A stay holds an outdoor house door open in the wind. This bracket joins the stay to the door leaf.

- Datum: a point on the leaf's inner face, level with the surface on which the stay's pivot stands. The pivot is upright, 34.5 mm off the face, with an M8 bolt and a nut below.
- The stay, 32 mm wide and 6 mm thick, swings just above that level. A fixed door stop passes 20 mm above it whenever the door moves.
- Behind the leaf's 1.3 mm inner sheet is a timber block 38 mm deep. It reaches 150 mm to either side, 35 mm up and 54 mm down.
- A 20 m/s gust puts 525 N on the leaf, 508 mm from its hinge. The stay's lever is 125 mm, so it carries 2.1 kN, either way, almost parallel to the leaf.
- Rain when open; hands come near it.
- 180 a year.

The stay pulls along the leaf, but 34.5 mm away from it, so it also tries to twist the bracket off the door: 2100 N × 34.5 mm is 72 N m. Screws in softwood hold that best when they are far apart. I therefore make the bracket 204 mm long, with six holes in a row at 36 mm. Each screw takes about 0.35 kN along the leaf, and the outermost ones about 0.29 kN of pull.

It is an angle of 4 mm 304, laser cut, folded once and tumbled smooth. Stainless steel needs no coating that the stay could rub through. At the bolt the pressure is 2100 / (8 × 4) = 66 MPa.

The shelf lies under the stay and carries it.  It goes on 15 mm past the pivot to give the nut a full seat. The screw flange hangs down, clear of the stay, with its row 22 mm below the shelf's top, where a driver gets in.

The part in build123d (millimetres):

```python
"""Stay leaf bracket. Its shelf lies under the stay."""

from math import hypot
from build123d import *

SKIN = 1.27
FOAM = 38
DOOR_T = 2 * SKIN + FOAM
SCREW_HOLE = 6
STAY_IN = 75
STAY_T = 4
STAY_PITCH = 36
STAY_DROP = 22
STAY_ROW = [(i - 2.5) * STAY_PITCH for i in range(6)]  # these screws share the 2.1 kN of a 20 m/s gust on the open leaf
SHELF_PAST = 15
STAY_BOLT_HOLE = 8.4
CUT = Mode.SUBTRACT
X = Vector(1, 0, 0)
Y = Vector(0, 1, 0)
ALONG_X = Plane((0, 0, 0), Y, X)


def facing(point, way):
    """A place whose z axis points along way."""
    return Plane(point, Y if abs(Vector(way).X) > 0.9 else X, way).location


def outline(points, on=Plane.XY):
    """A sketch through corners (x, y) or (x, y, radius)."""
    if sum(a[0] * b[1] - b[0] * a[1] for a, b in zip(points, points[1:] + points[:1])) < 0:
        points = points[::-1]
    with BuildSketch(on) as sketch:
        Polygon(*[p[:2] for p in points], align=None)
        for x, y, radius in [p for p in points if len(p) == 3 and p[2]]:
            fillet(sketch.vertices().sort_by_distance((x, y))[0], radius)
    return sketch.sketch


def prism(points, z0, z1, on=Plane.XY, mode=Mode.ADD):
    extrude(outline(points, on.offset(z0)), z1 - z0, dir=on.z_dir, mode=mode)


def drill(places, d, depth, lead=0):
    """Holes down each place's z axis, begun lead above it."""
    if places:
        with Locations(*[place * Pos(0, 0, lead) for place in places]):
            Cylinder(d / 2, depth + lead, align=(Align.CENTER, Align.CENTER, Align.MAX), mode=CUT)


def left_of(a, b):
    run = hypot(b[0] - a[0], b[1] - a[1])
    return (a[1] - b[1]) / run, (b[0] - a[0]) / run


def moved_corner(point, n, by_n, m, by_m):
    """Where two edges meet after each has moved along its normal."""
    turn = n[0] * m[1] - n[1] * m[0]
    return point[0] + (by_n * m[1] - by_m * n[1]) / turn, point[1] + (by_m * n[0] - by_n * m[0]) / turn


def bent(points, t, r=None):
    """The section of a sheet that lies left of the line through points, bent to inside radius r."""
    r, normals = r or t, [left_of(a, b) for a, b in zip(points, points[1:])]
    near, far = [points[0]], [(points[0][0] + t * normals[0][0], points[0][1] + t * normals[0][1])]
    for point, n, m in zip(points[1:], normals, normals[1:]):
        leftward = n[0] * m[1] > n[1] * m[0]
        near.append((*point, r + t * leftward))
        far.append((*moved_corner(point, n, t, m, t), r + t * (not leftward)))
    return near + [points[-1], (points[-1][0] + t * normals[-1][0], points[-1][1] + t * normals[-1][1])] + far[::-1]


STAY_SCREWS = [Pos(x, -STAY_DROP, STAY_T) for x in STAY_ROW]

reach, half = STAY_IN - DOOR_T, STAY_ROW[-1] + 12
with BuildPart() as part:
    prism(bent([(-STAY_DROP - 20, 0), (0, 0), (0, reach + SHELF_PAST)], STAY_T, 4), -half, half, ALONG_X)
    drill(STAY_SCREWS, SCREW_HOLE, STAY_T)
    drill([facing((0, 0, reach), Y)], STAY_BOLT_HOLE, STAY_T)

result = part.part
```
